This bracket hangs under a drone's bottom plate and carries one side of a retracting leg, with the servo that moves it. Datum is the leg's pivot, x outboard, z up.

- Plate underside: z 52. One M3 screw goes up at x 35.6, 9.6 mm from the crank's face, on the servo's side.
- Cross tube, 12 mm: x -4, z 34; to be gripped.
- Leg pivot: 6 mm shoulder, 4.4 mm long, under a 9 mm head.
- Crank: x 48, z 12; a 10 mm journal, 5.9 mm long, turns in the bracket. The servo drives it from the other face, on M3 screws at x 33 and 54, z 22.
- The crank's arm, 10 mm wide, sweeps past 0.2 mm away. With the leg down it points 127° below outboard and must stop there. To lift the leg it turns 153°, by way of straight down and outboard.
- A link, 11 mm wide and 4 mm thick, joins the arm's end, 30 mm from the crank's pivot, to the leg. It moves in the bracket's own plane; with the leg up its centre line passes 14.9 mm from the crank's pivot.

A 2 g landing puts 335 N on the leg pivot, 400 N on the crank pivot and 3.5 N m on the stop. 3,000 a year.

Everything here lies in one upright plane, so the bracket is a flat plate 6 mm thick, moulded in PA6-GF30. Pockets from both faces leave a 1.6 mm web between ribs, which saves weight. The walls are not even, though: round the tube, the bush and the servo's screws the plate stays 6 mm solid, and can sink or hold voids there. The gate is therefore at the outboard corner, on solid plate that runs on to all three, so that they can be packed. The first mouldings are still to be sawn through at these places; if they show voids, the pockets must reach further in, leaving a wall round each hole. The two cross holes for the clamp and the plate screw are drilled in a jig.

The crank's journal turns in a bought polymer bush, 12 mm outside, pressed into a 17 mm boss, which clears the link by 14.9 - 5.5 - 8.5 = 0.9 mm. It takes the 400 N at 400 / (10 x 6) = 7 MPa, so the servo's shaft carries only torque. At the leg pivot the head is sunk 2 mm and the shoulder bears on 4 mm: 335 / 24 = 14 MPa.

A block on the inner face, 6 mm long and 3 mm high, stops the crank 12 mm from its pivot: 3,500 / 12 = 290 N, or 17 MPa. The servo's screw heads are sunk 2 mm, out of the crank's way. A split ring grips the tube, and a foot reaches out to the plate screw.

The model, in CadQuery:

```python
"""Servo bracket right.

Drawn with x outboard from the aircraft's middle and y up from the ground, so that the leg's pivot lies at (97, 443).
z runs from the middle of the bracket's thickness toward the servo.
"""

from math import atan2, cos, degrees, radians, sin
import cadquery as cq

DRAFT = 1
LONG_DRAFT = 0.6
M3_CLEAR = 3.2
M25_CLEAR = 2.7
PLASTIC_TIGHT = 0.04
LEAD_IN, MOUTH = 0.3, 0.5  # chamfers: on the bush's seat, on the tube's bore
PAIR = (1, -1)
CORNERS = 6
CORNER_STEP = 360 / CORNERS
BELLY_Z = 495
EAR_R = 6
BRACKET_T = 6
WEB_T = 1.6
SLIT = 1.2
JAWS = 8.2
CLAMP_WALL = 2.2
CLAMP_OFFSET = 5.5
JAW_END = 4
NUT_HALF, NUT_RIB_H = 2.55, 1.5
BAY_BOSS = (130, 40)
TRACK = 536
CAP_D = 30
LEG_PIVOT, CRANK_PIVOT = (97, 443), (145, 455)
GEAR_GATE = (159.6, 469.1)  # the outboard corner has a flat for the mould's gate
LEG_LEAN = degrees(atan2(TRACK / 2 - LEG_PIVOT[0], LEG_PIVOT[1] - CAP_D / 2))
LINK_DOWN, LINK_IN = 50, 11
CRANK_R = 5
BUSH_D = 12
BUSH_BOSS_R = 8.5
OVER_CENTRE, CRANK_STOP = 5, (9, 15, 5, 3)  # the stop: from and to along the crank, width, height
GEAR_HALF = 20.8
GEAR_PLAY = 0.2
GEAR_FOOT_T = 5
LINK_T = 4
GEAR_FACE = GEAR_HALF + GEAR_PLAY
SHOULDER_HOLE = 6.2
PIVOT_HEAD_D = 9
SERVO_SCREWS = [(130, 465), (151, 465)]
RAIL_D = 12
STEM_L = 18


def turned(point, angle):
    x, y = point
    return x * cos(radians(angle)) - y * sin(radians(angle)), x * sin(radians(angle)) + y * cos(radians(angle))


BAY_HOLES = [turned((BAY_BOSS[0], -s * BAY_BOSS[1]), s * CORNER_STEP / 2) for s in PAIR]
MOUNT_X, MOUNT_Z = 93, BELLY_Z - STEM_L
LINK_PIVOT = tuple(a + b for a, b in zip(LEG_PIVOT, turned((-LINK_IN, -LINK_DOWN), LEG_LEAN)))
CRANK_ANGLE = degrees(atan2(LINK_PIVOT[1] - CRANK_PIVOT[1], LINK_PIVOT[0] - CRANK_PIVOT[0])) - OVER_CENTRE


def level(z):
    return cq.Workplane("XY", origin=(0, 0, z))


def circles(z, points, d):
    return level(z).pushPoints(points).circle(d / 2)


def outline(z, points, corner):
    """A closed outline with rounded corners, ready to extrude."""
    wire = cq.Wire.makePolygon([cq.Vector(x, y, z) for x, y in points], close=True)
    return level(z).newObject([wire.fillet2D(corner, wire.Vertices())]).toPending()


def clamp_ring(bore, plane, thickness, nut=1):
    """A clamp's ring and jaws, and the cutter for its bore, its slit and the nut's seat on the given side."""
    screw = bore / 2 + CLAMP_OFFSET
    reach = screw + JAW_END
    jaws = (
        cq.Workplane(plane)
        .center(reach / 2, nut * NUT_RIB_H / 2)
        .rect(reach, JAWS + NUT_RIB_H)
        .extrude(thickness)
        .edges("|Z")
        .fillet(0.8)
    )
    ring = cq.Workplane(plane).circle(bore / 2 + CLAMP_WALL).extrude(thickness).union(jaws)
    slit = (
        cq.Workplane(plane)
        .circle(bore / 2)
        .extrude(thickness)
        .union(cq.Workplane(plane).center((reach + 1) / 2, 0).rect(reach + 1, SLIT).extrude(thickness))
        .union(
            cq.Workplane(plane)
            .center(screw, nut * (JAWS / 2 + NUT_RIB_H))
            .rect(2 * NUT_HALF, 2 * NUT_RIB_H)
            .extrude(thickness)
        )
    )
    return ring, slit


def mouths(bore, width, at=(0, 0), size=MOUTH):
    """The lead-in at each end of a bore along z."""
    r = bore / 2
    return [
        cq.Workplane("XZ", origin=(at[0], at[1], 0))
        .polyline([(0, s * width / 2), (r + size, s * width / 2), (r - size, s * (width / 2 - 2 * size)), (0, s * (width / 2 - 2 * size))])
        .close()
        .revolve(360, (0, 0), (0, 1))
        for s in PAIR
    ]


FOOT_X, FOOT_Y = BAY_HOLES[0]
FOOT_OUT = FOOT_Y - GEAR_FACE - BRACKET_T / 2
MOUNT_CLAMP_X = MOUNT_X - RAIL_D / 2 - CLAMP_OFFSET

(ax, az), (bx, bz), half = LEG_PIVOT, CRANK_PIVOT, BRACKET_T / 2
clamp_plane = cq.Plane(origin=(MOUNT_X, MOUNT_Z, -half), xDir=(-1, 0, 0), normal=(0, 0, 1))
ring, slit = clamp_ring(RAIL_D, clamp_plane, BRACKET_T, -1)
start, end, width, height = CRANK_STOP
crank_stop = [(bx + x, bz + z) for x, z in (turned(p, CRANK_ANGLE) for p in ((start, -CRANK_R), (end, -CRANK_R), (end, -CRANK_R - width), (start, -CRANK_R - width)))]
pockets = [[(111, 491.5), (154, 491.5), (156.5, 472), (150, 471), (128, 471), (111, 474)], [(92, 467), (104.5, 467), (100, 450), (94.5, 450)]]
plate = [(MOUNT_X, MOUNT_Z + 7), (108, BELLY_Z), (156, BELLY_Z), (160, 468), (bx + 5, bz - 4), (bx - 13, bz - 12), (bx - 20, bz - 3), (121, 462), (108, 467), (ax + 5.5, az - 1), (ax - 5.5, az), (MOUNT_X - 4, MOUNT_Z - 6)]

bracket = (
    outline(-half, plate, 2)
    .extrude(BRACKET_T)
    .union(circles(-half, [LEG_PIVOT], 2 * (EAR_R + 0.5)).extrude(BRACKET_T))
    .union(circles(-half, [CRANK_PIVOT], 2 * BUSH_BOSS_R).extrude(BRACKET_T))
    .cut(level(-half).center(GEAR_GATE[0] + 1, GEAR_GATE[1]).rect(2, 8).extrude(BRACKET_T))
    .union(ring)
    .cut(slit)
)
for mouth in mouths(RAIL_D, BRACKET_T, (MOUNT_X, MOUNT_Z)):
    bracket = bracket.cut(mouth)
for s in PAIR:
    for pocket in pockets:
        bracket = bracket.cut(outline(s * half, pocket, 1.5).extrude(-s * (BRACKET_T - WEB_T) / 2))

bracket = bracket.union(outline(-half, crank_stop, 0.5).extrude(-height))
# the drafted pocket beside the crank's boss runs out through the face
bracket = bracket.cut(
    outline(2 - half, [(bx - 10, bz + 4), (bx - 20, bz + 4), (bx - 14, bz - 8), (bx - 8, bz - 6)], 1.5)
    .extrude(BRACKET_T - 1, taper=-DRAFT)
)

# the foot
foot_y = BELLY_Z - GEAR_FOOT_T / 2
bracket = bracket.union(level(0).center(FOOT_X, foot_y).rect(18, GEAR_FOOT_T).extrude(half))
bracket = bracket.union(
    level(half).center(FOOT_X, foot_y).rect(18, GEAR_FOOT_T).extrude(FOOT_OUT + 4 - half, taper=LONG_DRAFT)
)

# the leg's pivot, the crank's bush and the servo's screws
bracket = (
    bracket
    .cut(circles(half, [LEG_PIVOT], PIVOT_HEAD_D + 0.6).extrude(LINK_T - BRACKET_T))
    .cut(circles(-half, [LEG_PIVOT], SHOULDER_HOLE).extrude(BRACKET_T))
    .cut(circles(-half, [CRANK_PIVOT], BUSH_D - PLASTIC_TIGHT).extrude(BRACKET_T))
)
for mouth in mouths(BUSH_D, BRACKET_T, CRANK_PIVOT, LEAD_IN):
    bracket = bracket.cut(mouth)
bracket = (
    bracket
    .cut(circles(-half, SERVO_SCREWS, 6.2).extrude(2))
    .cut(circles(-half, SERVO_SCREWS, M3_CLEAR).extrude(BRACKET_T))
)

# the screw holes across the clamp and down through the foot
bracket = bracket.cut(
    cq.Workplane("XZ", origin=(MOUNT_CLAMP_X, MOUNT_Z, 0)).circle(M25_CLEAR / 2).extrude(JAWS, both=True)
)
bracket = bracket.cut(
    cq.Workplane("XZ", origin=(FOOT_X, BELLY_Z, FOOT_OUT)).circle(M3_CLEAR / 2).extrude(GEAR_FOOT_T + 1)
)

result = bracket
```
